A servo motor's front ball bearing, 85 mm outside, must be held lengthwise in its aluminium bracket against 490 N from the shaft, even when heat has loosened its seat. This part clamps the outer ring from inside the motor, where no tool can reach once the rotor is in; four M5 screws come through the bracket on a 94 mm circle, on the diagonals, each pulling about 1,600 N. Taking the bearing's inner face as zero, the bracket's hub ends 0.25 mm short of it and the winding begins 7.9 mm beyond it within a 112 mm circle, and 5.6 mm beyond it further out; the bearing's seal and inner ring, within 75 mm, must stay free. Yearly need: 6,000.

The screws arrive from outside, so the plate itself has to be the nut. It is 5 mm S355, as thick as the M5 thread is wide, with four tapped holes. It leaves 2.9 mm to the winding.

The 77 mm bore overlaps the outer ring by 4 mm and clears the seal. A plain 98 mm ring would leave no metal outside the holes, so four ears of 7 mm radius surround them, blended in with 4 mm fillets.

Since the hub stops 0.25 mm short, the plate bears on the bearing alone and bends between ring and screw. Over a lever of about 5.5 mm, 1,600 N gives 8,800 N mm. A strip only as wide as an ear has a modulus of 14 × 5² / 6 = 58 mm³, hence 150 MPa, well under the steel's 355 MPa. The four screws clamp with 6,400 N against the 490 N.

The flat outline is blanked in one stroke; the holes are drilled, tapped and the plate zinc-plated.

CAD program (CadQuery, mm):

```python
"""Bearing retainer."""

import cadquery as cq

RETAINER_PCD, RETAINER_T, RETAINER_IN, RETAINER_OUT, RETAINER_EAR = 94, 5, 77, 98, 7

ears = (
    cq.Workplane("XY")
    .polarArray(RETAINER_PCD / 2, 45, 360, 4)
    .circle(RETAINER_EAR)
    .extrude(RETAINER_T)
)

retainer = (
    cq.Workplane("XY")
    .circle(RETAINER_OUT / 2)
    .extrude(RETAINER_T)
    .union(ears)
    .edges("|Z")
    .fillet(4)
)

result = (
    retainer.faces(">Z")
    .workplane(origin=(0, 0, RETAINER_T))
    .hole(RETAINER_IN)
    .faces(">Z")
    .workplane(origin=(0, 0, RETAINER_T))
    .polarArray(RETAINER_PCD / 2, 45, 360, 4)
    .hole(5)
)
```
